Carry a fan motor across the floor of a plastic blower housing. Datum: the motor's axis, and the top of the housing's screw bosses.

- Bosses: four, for 4.8 mm screws, at x ±60, y -144 and +182.
- Motor: 120 mm across, reaching 20 mm below the datum. Four ears with 5.5 mm holes on a 72 mm radius, at 45° to the axes, rest on the bracket from above.
- Earth: the motor's earth tab has a 4.5 mm hole at (0, -70).
- Wheel: turns 10 mm above the datum.
- Housing: walls at y -155 and +195 at the nearest; beside the bosses, ribs along x reach up to 14 mm below the datum, and ribs along y up to 1 mm below it.
- Loads: 250 N when the unit is set down hard, along the axis or across it; 1.9 N m of motor torque.
- Damp air; cooling air must pass the motor.
- 20,000 a year.

With the wheel 10 mm above and ribs 14 mm below, the bracket must be shallow. It is a channel in 2 mm galvanised steel, 340 x 150 mm, with its side lips turned down to 14 mm overall. They end 2 mm above the ribs.

A 124 mm hole lets the motor through and leaves strips only 13 mm wide beside it. At 250 N along the axis they take 13.7 N m. With the lips the stress is about 73 MPa; as flat strips it would be about 790 MPa.

Two more holes, 56 and 90 mm, save mass where the bending is lower. The earth tab gets its own hole, so earthing doesn't depend on a mounting bolt.

The volume pays for a progressive die. All holes lie in the flat web, clear of the bends, and the inside bend radius equals the sheet's thickness.

CAD program (CadQuery, mm):

```python
"""Motor bracket."""

from math import cos, radians, sin
import cadquery as cq


def polar(r, angle, at=(0, 0)):
    return at[0] + r * cos(radians(angle)), at[1] + r * sin(radians(angle))


EAR_R = 72
SEAT_X = 60
SEAT_Y = (-144, 182)
SHEET = 2
BRACKET, BRACKET_END, BRACKET_HOLE, BRACKET_LIP, BEND_R, BOLT_HOLE = 150, 7, 124, 14, 2, 5.5
BRACKET_L, BRACKET_MID = SEAT_Y[1] - SEAT_Y[0] + 2 * BRACKET_END, sum(SEAT_Y) / 2
LIGHTENING = [(-112, 56), (128, 90)]  # at y, diameter
MOTOR_BOLTS = [polar(EAR_R, 45 + 90 * k) for k in range(4)]
SEAT_SCREWS = [(x, y) for x in (-SEAT_X, SEAT_X) for y in SEAT_Y]
EARTH_AT = (0, -70)
EARTH_HOLE = 4.5


def rounded(width, height, radius):
    """A block standing on the lips' tips, its long top edges rounded."""
    return (
        cq.Workplane("XY")
        .box(width, BRACKET_L, height, centered=(True, True, False))
        .edges("|Y and >Z")
        .fillet(radius)
        .translate((0, BRACKET_MID, SHEET - BRACKET_LIP))
    )


bracket = rounded(BRACKET, BRACKET_LIP, BEND_R + SHEET).cut(
    rounded(BRACKET - 2 * SHEET, BRACKET_LIP - SHEET, BEND_R)
)
for y, d in [(0, BRACKET_HOLE), *LIGHTENING]:
    bracket = bracket.faces(">Z").workplane(origin=(0, 0, 0)).pushPoints([(0, y)]).hole(d)
bracket = (
    bracket.faces(">Z")
    .workplane(origin=(0, 0, 0))
    .pushPoints(MOTOR_BOLTS + SEAT_SCREWS)
    .hole(BOLT_HOLE)
    .pushPoints([EARTH_AT])
    .hole(EARTH_HOLE)
)

result = bracket
```
